Splashing water and dust must not get between a motor's housing and the terminal box screwed on top of it, on 3,000 motors a year. The box has a raised land under it, 51.6 × 58.6 mm and 0.8 mm high, which rests metal to metal on the housing; from the land's centre the housing's flat seat reaches 30 mm to each side, 33.6 mm forward and 33.4 mm rearward. All screws and the lead passage lie inside the land, and the metal may become hot to the touch.

The land fixes the gap at 0.8 mm, so the seal only has to be a little thicker. A flat ring of 1 mm NBR is squeezed by a fifth, whatever the torque on the screws, and the screws clamp metal and don't work loose as the rubber settles.

The window is 52.6 × 59.6 mm. That is 0.5 mm clear of the land on each side, so the ring drops over it and is located by it without being pinched underneath.

The band is 3.2 mm wide, which brings the outside to 59 × 66 mm. Centred on the land, it lies just inside the edge of the housing's seat all round; pushed rearward by its full 0.5 mm of play it overhangs by 0.1 mm, which does the seal no harm. As every hole lies within the window, the ring needs none of its own, and a steel-rule die cuts it from sheet in one stroke.

The model, in build123d:

```python
"""Box gasket. Y points rearward, and the origin lies below the middle of the terminal box, 1.4 behind the land's centre."""

from build123d import *

GASKET_T = 1
LAND, LAND_Y, LAND_PLAY, BOX_GASKET_BAND = (51.6, 58.6), -1.4, 0.5, 3.2


def rectangle_corners(length, width, r):
    return [(x * length / 2, y * width / 2, r) for x, y in ((1, -1), (1, 1), (-1, 1), (-1, -1))]


def outline(corners, plane=Plane.XY):
    """A face through corners (x, y, radius), given counterclockwise."""
    with BuildSketch(plane) as face:
        with BuildLine():
            FilletPolyline(*[c[:2] for c in corners], radius=[c[2] for c in corners], close=True)
        make_face()
    return face.sketch


def land_corners(more=0):
    return [(x, y + LAND_Y, r) for x, y, r in rectangle_corners(LAND[0] + 2 * more, LAND[1] + 2 * more, 1 + more / 2)]


BOX_GASKET_WINDOW, BOX_GASKET_CORNERS = land_corners(LAND_PLAY), land_corners(LAND_PLAY + BOX_GASKET_BAND)

with BuildPart() as gasket:
    extrude(outline(BOX_GASKET_CORNERS), GASKET_T)
    extrude(outline(BOX_GASKET_WINDOW), GASKET_T, mode=Mode.SUBTRACT)

result = gasket.part
```
